Between the shoulder and elbow housings of a robot arm, a straight link is needed. The housings' shoulders face each other 586 mm apart. From each stands a spigot, Ø114.8 × 30 mm, with twelve evenly spaced radial M5 threads 15 mm from the shoulder. The joint is never opened again. Peak bending is 1140 N m, and the arm should deflect little under it. Power cables pass through the middle, by way of a Ø94 mm bore in both spigots. Outside, the link must stay within Ø147 mm, the smaller housing's neck. It works indoors; 120 a year.

Nothing in this link changes along its length, so it is a piece of stock tube: 6061-T6, 125 × 6 mm, sawn 2 mm over length. It needs no pattern and no core.

Drawn tube isn't round or square enough to set two joint axes parallel. Both ends are therefore faced, to 586 mm overall, and bored to Ø115 for 31 mm. That leaves 0.1 mm all round the spigot for adhesive, and 1 mm of depth so that the end face seats first.

A 5 mm wall remains at the ends. There, 1140 N m on 54,400 mm³ is 21 MPa, or about 28 MPa through the row of screw holes. The diameter is there for stiffness.

Twelve countersunk M5 holes at each end are drilled in a jig. The screws back up the bond, and their heads lie below the surface. The tube is painted.

The part in OpenSCAD (millimetres):

```openscad
/* Upper arm tube. */

$fn = 96;

CLEARANCE = 5.5;
SUNK_HEAD = 2.24;  // of the thread's diameter
SUNK_BELOW = 0.4;  // a countersunk head lies this far under the surface
LEAD_IN = 0.5;

UPPER_ARM = 845;
TUBE_D = 125;
TUBE_WALL = 6;
TUBE_SEAT = 115;

SHOULDER_TOP = 143;
ELBOW_TOP = 116;
SPIGOT_LEN = 30;
SCREW = 5;
SCREW_COUNT = 12;

TUBE_LENGTH = UPPER_ARM - SHOULDER_TOP - ELBOW_TOP;


// A countersunk through hole that runs from the origin along -z.
module countersunk(size, depth) {
    r = CLEARANCE / 2;
    sink = SUNK_HEAD * size + 2 * SUNK_BELOW;
    rotate_extrude()
        polygon([
            [0, LEAD_IN],
            [sink / 2 + LEAD_IN, LEAD_IN],
            [r, r - sink / 2],
            [r, -depth - LEAD_IN],
            [0, -depth - LEAD_IN]
        ]);
}


// About the end of the tube that sits on the spigot, with z along that tube.
module spigot_holes() {
    for (k = [0 : SCREW_COUNT - 1])
        rotate([0, 0, 360 * (k + 0.5) / SCREW_COUNT])
            translate([TUBE_D / 2, 0, SPIGOT_LEN / 2])
                rotate([0, 90, 0])
                    countersunk(SCREW, (TUBE_D - TUBE_SEAT) / 2);
}


module tube_holes() {
    spigot_holes();
    translate([0, 0, TUBE_LENGTH])
        rotate([180, 0, 0])
            spigot_holes();
}


// The tube's wall, with a seat for a spigot at each end.
module tube() {
    seat = TUBE_SEAT / 2;
    deep = SPIGOT_LEN + 1;
    bore = TUBE_D / 2 - TUBE_WALL;
    rotate_extrude($fn = 192)
        polygon([
            [TUBE_D / 2, 0],
            [TUBE_D / 2, TUBE_LENGTH],
            [seat + LEAD_IN, TUBE_LENGTH],
            [seat, TUBE_LENGTH - LEAD_IN],
            [seat, TUBE_LENGTH - deep],
            [bore, TUBE_LENGTH - deep],
            [bore, deep],
            [seat, deep],
            [seat, LEAD_IN],
            [seat + LEAD_IN, 0]
        ]);
}


module upper_arm_tube() {
    difference() {
        tube();
        tube_holes();
    }
}


upper_arm_tube();
```
